A pool cleaning robot carries its battery on one side, and under water this float must lift that side by at least 130 g so that both tyres bear alike. It stands on the robot's floor plate, on two upright pegs that are 40 mm apart from front to rear, 16 mm high, and taper from 5.2 mm at the foot to 4.6 mm. Centred on the pegs there is room for 27 mm across and 76 mm lengthwise, with 7 mm corners. Above it the shell's inside slopes from about 130 mm over the plate at the inner front corner to about 55 mm at the outer rear. It spends its life in chlorinated or salt water down to 2.5 m, and 20,000 are needed a year.

The lift has to come from volume, so the float fills the height that the shell leaves. I take closed-cell foam, which doesn't soak up water, pressed in a shut mould. The block is 24 × 74 mm at its foot with 5 mm corners, and its top follows the shell's inside with 1 mm of clearance.

With a mean height near 100 mm that makes about 165 cm³. At a density of 0.05 it weighs 8 g, so it lifts about 155 g.

Two blind holes, 17 mm deep, take the pegs. They narrow from 4.5 mm at the mouth with the same 1 degree as the pegs, so the foam is about 0.7 mm tight over the whole height and grips without screws or glue. The sides have 0.6 degrees of draft.

The part in CadQuery (millimetres):

```python
"""Trim float. Under the right haunch: it offsets the battery, so that both tyres bear alike.

It is drawn in its place in the robot: x runs to the left from the middle, y to the rear from the front axle, z up from the pool's floor.
The floor plate's top is at z = 14.8, and the pegs are centred on x = -128, y = 146.
"""

import math
from itertools import accumulate
import cadquery as cq

AXLE_Z = 82
WALL = 2.8
NOSE_R = 70
DECK_Z = AXLE_Z + NOSE_R
HAUNCH = [
    (30, [(190, 8), (172, 26), (158, 50), (150, 88), (147, 124), (139, 148), (112, 162), (0, 166)]),
    (75, [(190, 8), (172, 26), (158, 50), (150, 88), (147, 122), (138, 146), (112, 160), (0, 164)]),
    (115, [(188, 8), (171, 25), (158, 48), (150, 82), (146, 113), (137, 137), (112, 152), (0, 156)]),
    (160, [(181, 8), (167, 23), (156, 42), (149, 67), (145, 90), (137, 108), (112, 124), (0, 130)]),
    (205, [(166, 8), (156, 20), (148, 34), (142, 49), (137, 63), (129, 75), (105, 88), (0, 94)]),
    (240, [(144, 8), (139, 16), (134, 24), (129, 32), (123, 39), (114, 46), (92, 55), (0, 60)]),
    (272, [(108, 2), (105, 6), (102, 10), (98, 14), (93, 17), (86, 20), (70, 24), (0, 27)]),
]


def rise(height, degrees):
    return abs(height) * math.tan(math.radians(degrees))


def tapered(w, d, r, z0, z1, draft=0.0, at=(0, 0)):
    """A rounded block, w by d at z0, that narrows toward z1 by the draft."""
    inset = rise(z1 - z0, draft)
    bottom = cq.Sketch().rect(w, d).vertices().fillet(r)
    top = cq.Sketch().rect(w - 2 * inset, d - 2 * inset).vertices().fillet(max(r - inset, 0.2))
    return (
        cq.Workplane("XY", origin=(*at, z0))
        .placeSketch(bottom, top.moved(cq.Location(cq.Vector(0, 0, z1 - z0))))
        .loft(ruled=True)
    )


def both_sides(half):
    """A half outline that ends on the middle line, with its other half."""
    return half + [cq.Vector(-p.x, p.y, p.z) for p in half[-2::-1] if p.x]


def skin(sections, wall=0.0):
    """A smooth solid through flat sections, each a curve through points that a line shuts; with wall, the room inside it."""
    steps = [sum((s[i + 1] - s[i]).Length for s in sections) ** 0.75 for i in range(len(sections[0]) - 1)]
    marks, wires = [s / sum(steps) for s in accumulate([0, *steps])], []
    for k, points in enumerate(sections):
        square = sum((a.cross(b) for a, b in zip(points, points[1:] + points[:1])), cq.Vector()).normalized()
        curve = cq.Edge.makeSpline(points, parameters=marks)
        before, after = sections[max(k - 1, 0)], sections[min(k + 1, len(sections) - 1)]
        moved = []
        for i, p in enumerate(points):
            out = curve.tangentAt(marks[i], mode="parameter").cross(square).normalized()
            run = after[i] - before[i]
            moved.append(p - out * (wall * min(math.hypot(1, run.dot(out) / run.dot(square)), 3.5)))
        wires.append(cq.Wire.assembleEdges([
            cq.Edge.makeSpline(moved, parameters=marks),
            cq.Edge.makeLine(moved[-1], moved[0]),
        ]))
    return cq.Workplane(obj=cq.Solid.makeLoft(wires))


def haunch(wall=0.0):
    return skin([both_sides([cq.Vector(x, y, z) for x, z in half]) for y, half in HAUNCH], wall)


FLOOR_Z = (12, 14.8)
FLOAT_PEGS = [(0, -20), (0, 20)]
PEG_H = 16
TRIM_FLOAT_AT, TRIM_FLOAT = (-128, 146), (24, 74)

peg_holes = (
    cq.Workplane("XY", origin=(*TRIM_FLOAT_AT, FLOOR_Z[1]))
    .pushPoints(FLOAT_PEGS)
    .circle(2.25)
    .extrude(PEG_H + 1, taper=1)
)

foam = (
    tapered(*TRIM_FLOAT, 5, FLOOR_Z[1], DECK_Z, 0.6, TRIM_FLOAT_AT)
    .intersect(haunch(WALL + 1))
    .cut(peg_holes)
)

result = foam
```
